This is one of four legs that a 103 kg lifter stands on when parked; it folds about a 22 mm shaft. From the shaft's axis, the ground is 202 mm away, with a 4 mm foot disc welded on the end. A solid steel core, 37.3 mm in diameter and reaching 20 mm either side of the axis, is welded into the shaft end. An M6 x 50 bolt crosses shaft and core at right angles, into a weld nut with a 7.8 mm pilot on the far side. The load is 250 N standing and 1.5 kN on a hard landing, with side knocks of 250 N at the foot. We make 20 a year.

A leg that also takes knocks from the side wants a round tube. Pipe of 42.4 x 3.2 mm in S235 keeps 2,904 mm³ and 308 mm² where it is bored for the core: a 250 N knock, 182 mm from the core's end, gives 16 MPa, and a 1.5 kN landing only 5 MPa in compression. It is light enough to fold by hand.

The pipe is sawn to 218 mm, 20 mm past the shaft's axis and down to the foot disc. Its bore is uneven and has a seam, so I turn the first 40 mm to 37.5 mm, which gives the core a true seat.

The shaft's hole is 22.25 mm. Across it, the bolt's side has a 6.6 mm hole and the nut's side 8 mm for the pilot, which centres the nut for welding. The holes are drilled once the core is in, so that they line up. Powder coat finishes it.

CAD program (FreeCAD, mm):

```python
"""Leg, drawn folded up, with the foot's end at +Z. The shaft passes along Y through the origin; the cross bolt comes from -X into a weld nut at +X."""

import FreeCAD as App
import Part
from FreeCAD import Vector

CLEAR = {4: 4.5, 5: 5.5, 6: 6.6, 8: 9}  # ISO 273 medium
WELD_NUT_HOLE = 8
LEG_REACH = 202
LEG_TAIL = 20
FOOT_T = 4
PIPE = 42.4
PIPE_WALL = 3.2
SHAFT_PLAY = 0.25
LEG_SCREW = 6
SHAFT_D = 22
PIPE_SEAT = 37.5  # bored for the core; it cleans up the widest bore of EN 10219 pipe, and its seam
SHAFT_HOLE = SHAFT_D + SHAFT_PLAY

length = LEG_TAIL + LEG_REACH - FOOT_T
base = Vector(0, 0, -LEG_TAIL)

leg = Part.makeCylinder(PIPE / 2, length, base)
leg = leg.cut(Part.makeCylinder(PIPE / 2 - PIPE_WALL, length, base))
leg = leg.cut(Part.makeCylinder(PIPE_SEAT / 2, 2 * LEG_TAIL, base))  # the core's seat
leg = leg.cut(Part.makeCylinder(SHAFT_HOLE / 2, 2 * PIPE, Vector(0, -PIPE, 0), Vector(0, 1, 0)))
leg = leg.cut(Part.makeCylinder(CLEAR[LEG_SCREW] / 2, PIPE, Vector(0, 0, 0), Vector(-1, 0, 0)))
leg = leg.cut(Part.makeCylinder(WELD_NUT_HOLE / 2, PIPE, Vector(0, 0, 0), Vector(1, 0, 0)))

result = leg.removeSplitter()
Part.show(result)
```
